Design the frame of a small string tuner that is clamped under a violin tailpiece. It holds a lever's pivot and the post of the adjusting screw.

Datum: the post's axis, at the flat wooden seat above the frame.
- The post has a 2.85 mm spigot, staked underneath to a rim 3.4 mm across. The rim needs a flat.
- The pivot is 20 mm forward and 3.4 mm down. Its pin is 1.5 mm thick, stepping to 1.1 mm at one end for riveting.
- The lever is 2.5 mm thick. Its long arm runs back from the pivot to 2 mm past the post and swings down 15°. Its upright rises at the pivot and tips back by the same angle.
- Overload: 130 N forward and 57 N down at the pivot.
- Room at the post: 5.8 mm wide, 4.8 mm deep.
- Exposed to sweat. 80,000 a year.

The lever needs guiding on both sides and room to swing down, which makes the frame a channel open underneath. At 80,000 a year a die pays, so it is blanked from 0.6 mm mild steel strip, pressed and gold plated.

The channel is 2.7 mm wide inside at the front, 0.2 mm more than the lever. Round the post it widens to 4.4 mm; less two 0.5 mm bend radii, that leaves the 3.4 mm flat for the rim. The web stops 18 mm ahead of the post, so the upright can rise and tip between two cheeks.

The sides reach 5.6 mm down at the pivot and about 4.5 mm at the post. There the overload gives roughly 210 MPa, against a yield of 235, so the margin is modest.

The cheek holes are 1.6 and 1.2 mm, to suit the stepped pin. They and the 2.9 mm post hole are pierced after forming, so that they stay in line.

The part in OpenSCAD (millimetres):

```openscad
// Bracket.

$fn = 96;

PIVOT_X = -20;
PIVOT_Z = -3.4;
SHEET = 0.6;
BEND_R = 0.5;
CHEEK_GAP = 2.7;
BRACKET_FRONT = -22.2;
WEB_FRONT = -18;
CHEEK_DEPTH = 5.6;
FLANGE_DEPTH = 5.3;
BRACKET_REAR = 6.5;
REAR_DEPTH = 3.8;
// the channel guides the lever's arm, then widens to take the post
GUIDE_END = -11;
SEAT_START = -2;
SEAT_GAP = 4.4;
WIDENING_R = 15;
FLANGE = [  // corners of the bracket's side: x, z, radius
    [WEB_FRONT, -SHEET - BEND_R, 0.5],
    [BRACKET_FRONT, -SHEET - BEND_R, 0.4],
    [BRACKET_FRONT, -CHEEK_DEPTH, 1.5],
    [-18.5, -CHEEK_DEPTH, 4],
    [-17, -FLANGE_DEPTH, 4],
    [-7, -FLANGE_DEPTH, 10],
    [BRACKET_REAR, -REAR_DEPTH, 1.5],
];
PIN_D = 1.6;
PIN_TAIL_D = 1.2;  // the pin's shoulder takes the riveting, so the cheeks can't close on the lever
CHEEK_HOLES = [[-1, PIN_D], [1, PIN_TAIL_D]];
PIN_GRIP = CHEEK_GAP + 2 * SHEET;
POST_HOLE_D = 2.9;
eps = 0.01;

function steps(angle) = max(8, ceil(angle / 360 * $fn));

function unit(v) = v / norm(v);

// The arc that rounds corner p, between its neighbours a and b.
function rounded(a, p, b, r) =
    let (
        u = unit(a - p),
        v = unit(b - p),
        half = acos(u * v) / 2,
        w = unit(u + v),
        centre = p + w * r / sin(half),
        middle = atan2(-w[1], -w[0]),
        sweep = sign(cross(v, u)) * (90 - half),
        n = steps(180 - 2 * half)
    )
    [for (i = [0:n])
        let (t = middle + sweep * (2 * i / n - 1))
        centre + r * [cos(t), sin(t)]];

// The room inside the bracket or, with its wall, all that it fills: narrow along the lever, wide round the post.
module channel(wall, beyond = 1) {
    top = wall - SHEET;
    r = BEND_R + wall;
    guide_y = CHEEK_GAP / 2 + wall;
    seat_y = SEAT_GAP / 2 + wall;
    turn = atan2(seat_y - guide_y, SEAT_START - GUIDE_END);
    tangent = WIDENING_R * tan(turn / 2);
    n = steps(turn);

    // one side of the plan: x, y, heading
    path = [
        [BRACKET_FRONT - beyond, guide_y, 0],
        for (i = [0:n])
            let (a = turn * i / n)
            [GUIDE_END - tangent + WIDENING_R * sin(a), guide_y + WIDENING_R * (1 - cos(a)), a],
        for (i = [n:-1:0])
            let (a = turn * i / n)
            [SEAT_START + tangent - WIDENING_R * sin(a), seat_y - WIDENING_R * (1 - cos(a)), a],
        [BRACKET_REAR + beyond, seat_y, 0],
    ];

    // a cheek and its bend, from the bottom up: inset, z
    bend = steps(90);
    section = [
        [0, top - 2 * CHEEK_DEPTH],
        for (i = [0:bend])
            let (a = 90 * i / bend)
            [r * (1 - cos(a)), top - r + r * sin(a)],
    ];

    half = len(section);
    ring = 2 * half;
    last = len(path) - 1;
    points = [
        for (p = path)
            for (k = [0:ring - 1])
                let (
                    hand = k < half ? 1 : -1,
                    s = section[k < half ? k : ring - 1 - k]
                )
                [p[0] + s[0] * sin(p[2]), hand * (p[1] - s[0] * cos(p[2])), s[1]]
    ];
    faces = [
        [for (k = [0:ring - 1]) k],
        for (i = [0:last - 1])
            for (k = [0:ring - 1])
                let (next = (k + 1) % ring)
                [i * ring + k, (i + 1) * ring + k, (i + 1) * ring + next, i * ring + next],
        [for (k = [ring - 1:-1:0]) last * ring + k],
    ];
    polyhedron(points = points, faces = faces, convexity = 4);
}

module side() {
    corners = concat(
        [for (c = FLANGE) [c[0], c[1]]],
        [[BRACKET_REAR, 1], [WEB_FRONT, 1]]
    );
    count = len(corners);
    polygon([
        for (i = [0:count - 1])
            each i < len(FLANGE)
                ? rounded(corners[(i + count - 1) % count], corners[i], corners[(i + 1) % count], FLANGE[i][2])
                : [corners[i]]
    ]);
}

module bracket() {
    difference() {
        intersection() {
            channel(SHEET);
            rotate([90, 0, 0])
                linear_extrude(height = 2 * CHEEK_DEPTH, center = true)
                    side();
        }
        channel(0, beyond = 2);

        for (hole = CHEEK_HOLES)
            translate([PIVOT_X, 0, PIVOT_Z])
                rotate([-hole[0] * 90, 0, 0])
                    cylinder(d = hole[1], h = PIN_GRIP);

        translate([0, 0, -SHEET - eps])
            cylinder(d = POST_HOLE_D, h = SHEET + 2 * eps);
    }
}

bracket();
```
